A 200 kg greenhouse robot needs a long frame member down each side, 120 a year. Measured from the member's middle, seven cross members, 40 mm high and wide, are welded to its inner face at -665, -480, -160, 100, 300, 545 and 665 mm, flush above and below. Posts 40 mm square stand under it at ±450 and ±635 mm, and a spring seat on its inner face from -140 to -75 mm pushes up with 430 N. At worst the member spans the outer posts with half the robot's weight at its centre. A cover drops over the frame: its side wall is 23 mm outboard of the member's axis and its end walls are at ±748 mm, joined by inside corners of 48 mm radius. The air is warm and damp.

Half of 200 kg at the centre of a 1,270 mm span bends the member with 981 × 1270 / 4 = 311 N m. Square tube of 40 × 40 × 2 has a section modulus of about 3,540 mm³, so the stress is 88 MPa, well under the 235 MPa of S235. The 40 mm height also matches the cross members, so deck and posts meet flat faces.

The length is 1,400 mm. The last cross members end at 685 mm, which leaves 15 mm beyond them for a weld. The cover's corners start to curve inward at 700 mm, just where the tube stops, so the 3 mm beside it stays open over its full length.

I leave the tube without holes. Everything is welded on in a jig that sets the positions, so the shop only saws it to length, and the same piece serves left and right.

Bare S235 would rust in the damp air. The frame is painted after welding, and a ribbed plastic plug then closes each end of the tube, so that wet air doesn't pass through the unpainted bore. The plugs' heads reach 704 mm, where the cover's corner has come in by only 0.2 mm.

The model, in OpenSCAD:

```openscad
// Side tube. Its length lies along z, with the origin in its middle; in the robot it lies level.

$fn = 96;

TUBE = 40;
TUBE_WALL = 2;
TUBE_R = 3;
SIDE_TUBE_L = 1400;

module rounded_square(size, r) {
    offset(r = r)
        square(size - 2 * r, center = true);
}

linear_extrude(height = SIDE_TUBE_L, center = true)
    difference() {
        rounded_square(TUBE, TUBE_R);
        rounded_square(TUBE - 2 * TUBE_WALL, TUBE_R - TUBE_WALL);
    }
```
